A small lift hangs in front of a scanner, and this part carries it from a base plate behind. Take x from the lift cover's centreline, y rearward from its back and z from the deck. The cover's inner wall is at x = −40 mm and the carriage passes at x = −30.3. A 12 mm guide rail, 280 mm long, has its back at x = −33, on y = −19, centred at z = −86. The base plate's top is at z = −72.3, with two M4 screws at y = 59 and 89 and two 3 mm dowels between them. A brace screws on at y = 59. The lift screw's bearing sits at z = −245, y = −61, and its motor plate at z = −281. End sensors sit near z = −222 and 51, at y = −46. Stops for the carriage screw in at z = −229.7 and 58.3, on the rail's line. The cover's side wall screws on at y = −9, z = −98.5 and −259, and its 1.5 mm back sheet at z = 50, 2, −120, −185 and −247. The lift's fork takes samples down a passage behind the cover, and this part closes the passage's left side under the deck. A knock of 50 N sideways can come through the cover at z = −331. 40 a year.

Rail, screw bearing, motor and base must keep their places to each other, so one milled plate of 6061 joins all four. It is 9 mm thick, which fills the space between cover and carriage. A tab runs 97 mm back and stands on the base plate, where two dowels set its place and two M4 screws hold it.

The rail lies against the wall of a groove 2 mm deep, which makes it straight without a gauge. Below the base plate 7 mm remains over that groove. The knock gives 50 × 259 / (28.5 × 7² / 6) = 56 MPa there, against about 275 at yield.

A long window between the two sensors takes out weight and leaves a 9 mm bar at the front for the lower sensor's lead. A channel in the outer face lets the leads pass under the cover. All large features are cut from the two faces; the holes in the edges are drilled in a jig.

The model, in CadQuery:

```python
"""Column. Carries the lift rail against the wall of its groove; the tab stands on the base plate"""

import math
import cadquery as cq

DOWN = (0, 0, -1)
RIGHT = (1, 0, 0)
LEFT = (-1, 0, 0)
BACK = (0, 1, 0)


def grid(xs, ys, zs):
    return [(x, y, z) for x in xs for y in ys for z in zs]


def rail_holes(guide, length):
    """From the middle of a guide rail."""
    count = int((length - 10) // guide["pitch"]) + 1
    return [(k - (count - 1) / 2) * guide["pitch"] for k in range(count)]


PITCH = {2: 0.4, 2.5: 0.45, 3: 0.5, 4: 0.7, 5: 0.8, 6: 1, 8: 1}
TAP_DRILL = {2: 1.6, 2.5: 2.05, 3: 2.5, 4: 3.3, 8: 7}
CLEARANCE = {2: 2.4, 2.5: 2.9, 3: 3.4, 4: 4.5, 5: 5.5}
COUNTERBORE = 6.35  # for ISO 4762 M3
THREAD = 7.5
LONG_THREAD = 11.5
PIN_DEPTH = 6
LEAD_IN = 0.4
REAM_SPARE = 0.6
FREE_FIT = 0.02
DOWEL_D = 3
SHEET = 2.28
SPACER_H = 70
BASE_TOP = -SHEET - SPACER_H
SENSOR_EARS = grid((-9,), (0,), (-9, 9))
RING_Z = 1.5
RING_T = 6
RING_TOP = RING_Z + RING_T
FOOT_FLANGE_T = 2
NECK_H = 7
GROOVE_TOP = FOOT_FLANGE_T + NECK_H
TOWER_HALF = 42
COVER_WALL = 2
BACK_T = 1.52
LIFT_UNDER, LIFT_DROP, LIFT_CLEAR, LIFT_OVER = 2, 222.5, 6.5, 1.6
LIFT_TRAVEL = LIFT_UNDER + LIFT_DROP + LIFT_CLEAR + LIFT_OVER
STAGE_Z = RING_TOP - LIFT_DROP
FORK_LOW = STAGE_Z + GROOVE_TOP - LIFT_UNDER
COLUMN_OUT, COLUMN_T, COLUMN_FRONT, COLUMN_TOP, COLUMN_KNEE, COLUMN_BOTTOM, COLUMN_LEG = COVER_WALL - TOWER_HALF, 9, -75, 63, -255, -281, -36
COLUMN_IN, COLUMN_MID, COLUMN_BAR = COLUMN_OUT + COLUMN_T, COLUMN_OUT + COLUMN_T / 2, 9
TAB_END, TAB_KNEE, TAB_TOP, CHANNEL_Z, CHANNEL_W, CHANNEL_DEPTH = 97, 42, -9, -24, 12, 4.5  # the tab closes the passage's left side under the deck
MGN12 = dict(width=12, high=8, pitch=25, sunk=4.5, block=(27, 45.4), over=13, gap=3, holes=(20, 20), thread=3.5)  # long block H, static moment 36 N m
LIFT_RAIL_Y, LIFT_RAIL_L, RAIL_SEAT, BLOCK_Z = -19, 280, 2, 6  # the block's middle lies over the top of the fork
LIFT_RAIL_X, LIFT_RAIL_MID = COLUMN_IN - RAIL_SEAT, FORK_LOW + BLOCK_Z + LIFT_TRAVEL / 2
LIFT_RAIL_SCREWS = [(LIFT_RAIL_X, LIFT_RAIL_Y, LIFT_RAIL_MID + z) for z in rail_holes(MGN12, LIFT_RAIL_L)]
SCREW_Y = -61
THRUST_Z = -249
THRUST_T = 8
THRUST_SCREWS, THRUST_SINK = grid((COLUMN_OUT,), (SCREW_Y - 10, SCREW_Y + 10), (THRUST_Z + THRUST_T / 2,)), 3.3
THRUST_DOWELS = grid((COLUMN_IN,), (SCREW_Y - 4, SCREW_Y + 4), (THRUST_Z + THRUST_T / 2,))
FOOTPLATE_SCREWS, FOOTPLATE_DOWELS = grid((COLUMN_MID,), (-12, -25), (COLUMN_BOTTOM,)), grid((COLUMN_MID,), (-5.5, -32), (COLUMN_BOTTOM,))
TAB_SCREWS, TAB_DOWELS = grid((COLUMN_MID,), (59, 89), (BASE_TOP,)), grid((COLUMN_MID,), (69, 79), (BASE_TOP,))
BUTTRESS_Y = 59
BUTTRESS_SCREWS = grid((0,), (0,), (21, 32))
BACK_SCREWS = grid((COLUMN_MID,), (-BACK_T,), (50, 2, -120, -185, -247))
COVER_SCREWS = grid((TOWER_HALF,), (-9,), (-98.5, -259))
CARRIER_H = 28
FLAG_Y = -46
FLAG_OUT = 10
BUFFER_D = 10
FLAG_ENTRY = 4
LIFT_BUFFERS = [(LIFT_RAIL_X, LIFT_RAIL_Y, FORK_LOW + BLOCK_Z + up + way * (MGN12["block"][1] + BUFFER_D) / 2) for way, up in ((-1, 0), (1, LIFT_TRAVEL))]
LIMIT_TIPS = [FORK_LOW + BLOCK_Z + up + way * (CARRIER_H / 2 + FLAG_OUT - FLAG_ENTRY) for way, up in ((-1, 0), (1, LIFT_TRAVEL))]
LIMIT_SCREWS = [(COLUMN_IN, FLAG_Y + z, tip + way * x) for tip, way in zip(LIMIT_TIPS, (1, -1)) for x, _, z in SENSOR_EARS]


def side_plane(x, y=0, z=0):
    """y to the right and z up, at this x."""
    return cq.Workplane("YZ", origin=(x, y, z))


def pocket(x, depth, y0, y1, z0, z1, radius):
    """A block with rounded corners, from this x to the right."""
    return side_plane(x, (y0 + y1) / 2, (z0 + z1) / 2).rect(y1 - y0, z1 - z0).extrude(depth).edges("|X").fillet(radius)


def through_holes(diameter, points):
    """Across the column's thickness."""
    return side_plane(COLUMN_OUT).pushPoints([p[1:] for p in points]).circle(diameter / 2).extrude(COLUMN_T)


def holes(shape, way, points):
    """A hole of this shape, given as (radius, z) points, at each point of the face that looks this way."""
    profile = [(0, 0), *shape]
    if shape[-1][0]:
        profile.append((0, shape[-1][1]))
    tool = cq.Workplane("XZ").polyline(profile).close().revolve(360, (0, 0, 0), (0, 1, 0)).val()
    return cq.Compound.makeCompound([tool.moved(cq.Plane(point, normal=way).location) for point in points])


def plain(diameter, depth):
    return [(diameter / 2, 0), (diameter / 2, -depth)]


def drill_point(diameter, depth):
    return [(diameter / 2, -depth), (0, -depth - diameter / 2 / math.tan(math.radians(59)))]


def drilled_depth(size, depth):
    return depth + 3 * PITCH[size]


def tapped(size, depth):
    return plain(size, depth) + [(TAP_DRILL[size] / 2, -depth)] + drill_point(TAP_DRILL[size], drilled_depth(size, depth))


def reamed(diameter, depth):
    """Blind, with a lead-in."""
    pilot = round(diameter - 0.2, 1)
    return [(diameter / 2 + LEAD_IN, 0), (diameter / 2, -LEAD_IN), (diameter / 2, -depth), (pilot / 2, -depth)] + drill_point(pilot, depth + REAM_SPARE)


def seat(diameter, depth):
    """Through, with a lead-in."""
    return [(diameter / 2 + LEAD_IN, 0), (diameter / 2, -LEAD_IN), (diameter / 2, -depth)]


def counterbored(sunk, depth):
    return plain(COUNTERBORE, sunk) + [(CLEARANCE[3] / 2, -sunk), (CLEARANCE[3] / 2, -depth)]


def shifted(points, x=0, y=0, z=0):
    return [(p[0] + x, p[1] + y, p[2] + z) for p in points]


TAB_CROSS_SCREWS = shifted(BUTTRESS_SCREWS, COLUMN_IN, BUTTRESS_Y, BASE_TOP)


def lift_rail_groove():
    groove, low, top = MGN12["width"] / 2 + 0.05, LIFT_BUFFERS[0][2] - BUFFER_D, COLUMN_TOP + 5
    return pocket(LIFT_RAIL_X, RAIL_SEAT, LIFT_RAIL_Y - groove, LIFT_RAIL_Y + groove, low, top, 4.5)


def lead_channel():
    """For the limit sensors' leads."""
    return side_plane(COLUMN_OUT, (FLAG_Y + 12) / 2, CHANNEL_Z).slot2D(12 - FLAG_Y + CHANNEL_W, CHANNEL_W).extrude(CHANNEL_DEPTH)


rear = -BACK_T
# (y, z, corner radius)
outline = [(rear, COLUMN_TOP, 0), (COLUMN_FRONT, COLUMN_TOP, 2), (COLUMN_FRONT, COLUMN_KNEE, 2), (COLUMN_LEG, COLUMN_KNEE, 5), (COLUMN_LEG, COLUMN_BOTTOM, 0), (rear, COLUMN_BOTTOM, 0),
           (rear, BASE_TOP, 4), (TAB_END, BASE_TOP, 0), (TAB_END, BASE_TOP + 20, 4), (TAB_KNEE, TAB_TOP, 4), (rear, TAB_TOP, 4)]
column = side_plane(COLUMN_OUT).polyline([(y, z) for y, z, _ in outline]).close().extrude(COLUMN_T)
for y, z, radius in outline:
    if radius:
        column = column.edges(cq.selectors.NearestToPointSelector((COLUMN_MID, y, z))).fillet(radius)

column = (
    column
    .cut(pocket(COLUMN_OUT, COLUMN_T, COLUMN_FRONT + COLUMN_BAR, LIFT_RAIL_Y - 14, LIMIT_TIPS[0] - 3.5, LIMIT_TIPS[1] + 3.5, 6))
    .cut(lift_rail_groove())
    .cut(lead_channel())
    .cut(through_holes(3, LIFT_RAIL_SCREWS + LIFT_BUFFERS + LIMIT_SCREWS + COVER_SCREWS))
    .cut(holes(counterbored(THRUST_SINK, COLUMN_T), LEFT, THRUST_SCREWS))
    .cut(holes(seat(DOWEL_D + FREE_FIT, COLUMN_T), RIGHT, THRUST_DOWELS))
    .cut(through_holes(CLEARANCE[4], TAB_CROSS_SCREWS))
    .cut(holes(tapped(3, THREAD), BACK, BACK_SCREWS))
    .cut(holes(tapped(4, LONG_THREAD), DOWN, FOOTPLATE_SCREWS + TAB_SCREWS))
    .cut(holes(reamed(DOWEL_D + FREE_FIT, PIN_DEPTH), DOWN, TAB_DOWELS + FOOTPLATE_DOWELS))
)

result = column
```
